- Takes the push of a hand-release cam on the inner end of a brake magnet's plunger.
- Datum: the plunger's inner face. The cam's flat rests 3 mm in front of it.
- Plunger: mild steel S235, 69.94 mm across, with a 12 mm reamed bore on its axis. The first 14 mm of the bore are free. Two 6 mm air holes at 24 mm radius must stay open.
- Cam: quenched and tempered steel, over 60 mm long, with flanks of 4 mm radius that slide across the pad up to 4 mm off centre.
- Load: 2,240 N in normal release, 4.4 kN when the lever is forced against its stop.
- Greased. The 3 mm sets the plunger's stroke.
- 6,000 a year.

A round flank on a flat face is a line contact, and its length sets the pressure. A 30 mm head gives a line of about 28 mm, even 4 mm off centre. At 4.4 kN the pressure is √(156 × 115,000 / (π × 4)) = 1,200 MPa. Mild steel would dent, so the pad is C45 with its face hardened and ground.

The head still leaves 6 mm to the edge of the air holes. It is 3 mm thick and seats flat on the plunger, so the load goes straight into the plunger's steel and not through the stem.

The stem only holds the pad in place. It is 12.04 mm for a press fit in the 12 mm bore, and 9 mm long, with a chamfer to start it. Grinding the face last brings the 3 mm to size.

The model, in FreeCAD:

```python
"""Thrust pad."""

import FreeCAD as App
import Part
from FreeCAD import Vector

EDGE = 0.5
THRUST_D, THRUST_T, THRUST_STEM = 30, 3, 9
TENON_D = 12
TENON_FIT = 0.04

pad = Part.makeCylinder(THRUST_D / 2, THRUST_T, Vector(0, 0, -THRUST_T))
bottom_edge = min(pad.Edges, key=lambda e: e.CenterOfMass.z)
pad = pad.makeChamfer(EDGE, [bottom_edge])

stem = Part.makeCylinder((TENON_D + TENON_FIT) / 2, THRUST_STEM)
top_edge = max(stem.Edges, key=lambda e: e.CenterOfMass.z)
stem = stem.makeChamfer(EDGE, [top_edge])

result = pad.fuse(stem).removeSplitter()
Part.show(result)
```
